Design the seat that holds a car wash's turning spray arm between two cross tubes. Heights count from the tubes' underside, the rest from the arm's vertical axis.

- Tubes: 120.65 mm high; their facing sides stand 134.7 mm each side of the axis.
- Bearing housing, from below: a 138 mm flange meets the seat at height 149, with a 95 mm spigot above it.
- M8 screws on a 115 mm circle: four hold the housing, 22.5° either side of the tubes' direction. Four more, at 0°, 90°, 180° and 270°, pass through to a gearbox above.
- The housing must stay put when the gearbox is off.
- Load: 270 N m of overhang in any direction, 138 N m of turning torque, 300 N m at peak.
- Wet, with detergent mist.
- 200 a year.

Overhang from every direction calls for a stiff flat plate tied to both tubes. One strip of 7.94 mm S235, laser-cut and folded into an inverted channel, gives the plate and both weld flanges.

The channel is 269.35 mm over its legs, the full gap between the tubes. The legs reach down to height 70, so each overlaps its tube by 50 mm over the bed's 220 mm length for welding.

A 95.3 mm hole locates the spigot. Four holes are tapped M8 and hold the housing alone; four plain 9 mm holes let the gearbox's screws through. The bearings thus stay set when the gearbox comes off.

Across the big hole and the two screw holes in line with it, the plate keeps 107 mm of width: 135 N m / 1,120 mm³ = 120 MPa, before counting the flange's help. That is about half of the steel's yield.

CAD program (CadQuery, mm):

```python
"""Pivot bed."""

import math
import cadquery as cq

T_BED = 7.94
TUBE = 120.65
FRONT_Y = 135
MID_Y = 525
BED_Z = 149
BED_W = 220
PIVOT_PCD = 115


def sin(degrees):
    return math.sin(math.radians(degrees))


def cos(degrees):
    return math.cos(math.radians(degrees))


def circle_of(diameter, count, start=0):
    """Points evenly spaced on a circle."""
    return [(diameter / 2 * cos(start + 360 * k / count), diameter / 2 * sin(start + 360 * k / count)) for k in range(count)]


def arch(width, height, radius):
    """A block standing at z = 70, with its long top edges rounded."""
    return (
        cq.Workplane("XY", origin=(0, 0, 70))
        .box(BED_W, width, height, centered=(True, True, False))
        .edges("|X and >Z")
        .fillet(radius)
    )


HOUSING_SCREWS, TURN_BOX_SCREWS = circle_of(PIVOT_PCD, 2, 22.5) + circle_of(PIVOT_PCD, 2, -22.5), circle_of(PIVOT_PCD, 4)

half, top = (MID_Y - FRONT_Y - TUBE) / 2, BED_Z + T_BED
bed = (
    arch(2 * half, top - 70, 12 + T_BED)
    .cut(arch(2 * (half - T_BED), BED_Z - 70, 12))
    .faces(">Z")
    .workplane(origin=(0, 0, top))
    .hole(95.3)
    .pushPoints(TURN_BOX_SCREWS)
    .hole(9)
    .pushPoints(HOUSING_SCREWS)
    .hole(8)
)

result = bed
```
